Two packs in the middle of a motor's rotor, each 30 mm long, carry eight magnets apiece and are built up from this part. The magnets are arcs of 36° with an inner radius of 38 mm, 3 mm thick, and are glued on. In one pack they must stand 1.875° ahead of the shaft's keyway, in the other 1.875° behind. The shaft is 36.05 mm thick, and its keyway is 8 mm wide and 2.5 mm deep, measured from a 36 mm circle. The rotor's share of a 43.5 N m peak goes through here, over 120 mm of core in all, and inertia should be low. The stator's press line drops a scrap disc of 84 mm, 0.5 mm thick, for every stator sheet. A year's motors take 600,000 pieces.

The scrap disc settles material and process: M400-50A, 0.5 mm thick, stamped in the stator's own die. The sheet measures 77.6 mm over its nibs, which leaves 3.2 mm all round. Sixty make a pack.

Eight nibs, 0.8 mm high, stand between the magnets and place them, with 0.1° of play a side. Their pattern is turned by 1.875° from the key. Turned over, the same sheet puts the magnets as far behind, so one punch serves both packs.

The 36 mm bore presses on the shaft. A tab 7.9 mm wide reaches 2.3 mm into the keyway, 0.2 mm short of its floor. If the press fit did nothing, the tab's flank would bear about 15 MPa at peak torque.

Eight 8 mm holes on a 52 mm circle save inertia. They lie under the middles of the magnets, where the flux divides and the ring behind them carries least.

The model, in build123d:

```python
"""Rotor sheet."""

from functools import cache
from math import radians, tan
from build123d import *

SHEET_T = 0.5
SLOTS = 24
SLOT_PITCH = 360 / SLOTS
POLES, RINGS, POLE_ARC = 8, 4, 36
CORE_D = 76
CORE_BORE = 36
CORE_HOLE_D, CORE_HOLE_CIRCLE = 8, 52
NIB_H, NIB_R, NIB_PLAY = 0.8, 0.3, 0.1  # nibs between the magnets; play in degrees a side
KEY_W, KEY_DEPTH, KEY_PLAY = 8, 2.5, 0.1


def slope(length, angle):
    return length * tan(radians(angle))


def mirrored(half):
    """The corners of an outline that is symmetric about x."""
    return [*half, *[(x, -y, *radius) for x, y, *radius in reversed(half) if y]]


def shape(corners, plane=Plane.XY):
    """A sketch through corners (x, y), or (x, y, radius) where they are rounded."""
    area = sum(a[0] * b[1] - b[0] * a[1] for a, b in zip(corners, [*corners[1:], corners[0]]))
    with BuildSketch(plane) as sketch:
        Polygon(*[corner[:2] for corner in corners][::1 if area > 0 else -1], align=None)
        for x, y, radius in (corner for corner in corners if len(corner) == 3):
            fillet(sketch.vertices().sort_by_distance((x, y, 0))[0], radius)
    return sketch.sketch


SKEWS = [SLOT_PITCH / RINGS * (n - (RINGS - 1) / 2) for n in range(RINGS)]
MIDDLE_PACKS = (1, 2)
NIB_ANGLE, NIB_TOP = (360 / POLES - POLE_ARC) / 2 - NIB_PLAY, CORE_D / 2 + NIB_H
NIB = mirrored([(CORE_D / 2 - 1, slope(CORE_D / 2 - 1, NIB_ANGLE)), (NIB_TOP, slope(NIB_TOP, NIB_ANGLE), NIB_R)])
KEY_TAB = mirrored([(CORE_BORE / 2 - KEY_DEPTH + 0.2, (KEY_W - KEY_PLAY) / 2, 0.4), (CORE_BORE / 2 + 1, (KEY_W - KEY_PLAY) / 2)])


@cache
def make_rotor_sheet(skew):
    """Its nibs place the magnets, that many degrees ahead of its key; turned over, it serves the pack that is as far behind."""
    with BuildPart() as sheet:
        with BuildSketch():
            Circle(CORE_D / 2)
            with PolarLocations(0, POLES, start_angle=skew + 180 / POLES):
                add(shape(NIB))
            Circle(CORE_BORE / 2, mode=Mode.SUBTRACT)
            add(shape(KEY_TAB))
            with PolarLocations(CORE_HOLE_CIRCLE / 2, POLES):
                Circle(CORE_HOLE_D / 2, mode=Mode.SUBTRACT)
        extrude(amount=SHEET_T)
    return sheet.part


result = make_rotor_sheet(SKEWS[MIDDLE_PACKS[1]])
```
